- Leads nitrogen from a port in a steel deck into the end of a flow sensor's capillary, without a leak. Heights are from the deck, on the port's axis.
- The port is 2 mm across.
- A 6 mm thick aluminium base lies on the deck. Its 3.0 mm hole is opened from below to 6.0 mm, 2.15 mm deep.
- An FKM O-ring, 3 × 1.5 mm, lies in that well against the deck and needs a room 1.15 mm high.
- The capillary is 316L, 0.9 mm outside with a 0.2 mm wall. Its end is at 1.15 mm, and it runs straight up to 11 mm.
- The gas reaches 6.9 bar and may not touch the aluminium. No particles may come loose.
- The capillary's two ends must stay at the base's temperature.
- Two per unit, 3,000 a year.

A 0.2 mm tube wall is too thin to seal on an O-ring, so the sleeve gives it a solid end. It is turned from 316L, like the tube, so the two can be laser welded.

- **Head:** 5.8 mm across and 1 mm thick. It stops on the step in the well and leaves 1.15 mm for the O-ring, a squeeze of 0.35 / 1.5 = 23%. The ring seals on its face, which keeps gas off the aluminium.
- **Load:** 6.9 bar over the well pushes up with 0.69 × π/4 × 6² = 19.5 N. The step carries that, not the press fit.
- **Shank:** 3.025 mm in a 3.0 mm hole. The press fit holds it in close contact with the base over 3.55 mm, so heat passes between them. A 0.3 mm chamfer leads it in, and its end is flush with the base's top.
- **Bore:** 0.95 mm, which leaves only 0.025 mm round the tube, a gap small enough to weld. The tube's end lies flush with the head's face, within the laser's reach.

The model, in OpenSCAD:

```openscad
// Sensor sleeve. z = 0 is the head's lower face, 1.15 mm above the deck.

$fn = 96;

FERRULE_TIGHT = 0.025;
LEAD_IN = 0.3;
SMALL_GLAND = 1.15;
BASE_T = 6;
FERRULE_D = 3;
FERRULE_HEAD_T = 1;
FERRULE_BORE = 0.95;
WELL_D = 6;

shank = FERRULE_D + FERRULE_TIGHT;
length = BASE_T - SMALL_GLAND;

module sleeve() {
    rotate_extrude()
        polygon([
            [FERRULE_BORE / 2, 0],
            [WELL_D / 2 - 0.1, 0],
            [WELL_D / 2 - 0.1, FERRULE_HEAD_T],
            [shank / 2, FERRULE_HEAD_T],
            [shank / 2, length - LEAD_IN],
            [shank / 2 - LEAD_IN, length],
            [FERRULE_BORE / 2, length]
        ]);
}

sleeve();
```
